The upper end of a surge arrester's column joins a stack of ceramic discs to the copper lug that feeds it.
- Discs: 36 mm across, bonded to this piece with silver epoxy.
- A glass and epoxy winding, 39 mm across outside, ties the stack together. It must hold on this piece against 20 N m and against pull.
- Lug: a flat face 21 mm across, with an M12 hole threaded 20 mm deep. The finished column is screwed in at 20 N m, and the joint must close metal to metal.
- On its way there the column is pushed, this end first, up a greased rubber bore of 37.5 mm, with a sealing lip of 36.5 mm at its mouth.
- Current: 5 kA surges, and 10 kA for 0.17 s in a fault.
- 20,000 a year.

The piece is turned from aluminium 6061-T6 and tinned, for the contact with the lug and for the silver epoxy.

For the winding there is a 36 mm neck, 12 mm long, with a groove 4 mm wide and 1.5 mm deep that locks it against pull. The winding ends flush at a 39 mm shoulder. At 20 N m the bond on the neck sees about 0.9 MPa.

Above the shoulder the body narrows to 35 mm over 3 mm, so it enters the 36.5 mm lip and the 37.5 mm bore without catching.

The M12 spigot is 17 mm long in 20 mm of thread, so the face seats before the screw bottoms. A 9.5 mm relief at its root lets the thread run out. That is the weakest section, 71 mm². The 20 N m clamps with about 8.3 kN, or 118 MPa, under half of this alloy's yield, and a fault warms it by about 60 K.

CAD program (FreeCAD, mm):

```python
"""Live electrode. Along z, the face on the discs at 0."""

import FreeCAD as App
import Part
from FreeCAD import Vector

RELIEF_L = 3.15
CHAMFER, THREAD_LEAD = 0.5, 1.2
DISC_D = 36
WRAP_T = 1.5
MODULE_D = DISC_D + 2 * WRAP_T
GRIP_L, GRIP_GROOVE_W, GRIP_GROOVE_D = 12, 4, 33  # the wrap grips the grooved neck, which is also knurled; the knurl isn't drawn
ELECTRODE_H, ELECTRODE_LEAD_L, ELECTRODE_LEAD_D = 16, 3, 35
SPIGOT_D = 12
SPIGOT_L = 17
SPIGOT_RELIEF_D = 9.5


def turned(points):
    """The solid of an outline in the XZ plane, turned about the z axis."""
    outline = [Vector(r, 0, z) for r, z in points]
    face = Part.Face(Part.makePolygon(outline + outline[:1]))
    return face.revolve(Vector(0, 0, 0), Vector(0, 0, 1), 360)


def threaded_end(d, relief_d, length):
    """(r, z) from a thread's tip, at z = -length, through its relief to the shoulder at 0."""
    return [(d / 2 - THREAD_LEAD, -length), (d / 2, THREAD_LEAD - length), (d / 2, -RELIEF_L), (relief_d / 2, -RELIEF_L), (relief_d / 2, 0)]


def grip_outline():
    """(r, z) from the face on the discs, at z = 0, up the neck to the shoulder where the wrap ends."""
    r, groove_r, land = DISC_D / 2, GRIP_GROOVE_D / 2, (GRIP_L - GRIP_GROOVE_W) / 2
    return [(0, 0), (r - CHAMFER, 0), (r, CHAMFER), (r, land), (groove_r, land), (groove_r, GRIP_L - land), (r, GRIP_L - land), (r, GRIP_L), (MODULE_D / 2, GRIP_L)]


spigot = [(r, ELECTRODE_H - z) for r, z in reversed(threaded_end(SPIGOT_D, SPIGOT_RELIEF_D, SPIGOT_L))]

result = turned([*grip_outline(), (MODULE_D / 2, ELECTRODE_H - ELECTRODE_LEAD_L), (ELECTRODE_LEAD_D / 2, ELECTRODE_H), *spigot, (0, ELECTRODE_H + SPIGOT_L)])
Part.show(result)
```
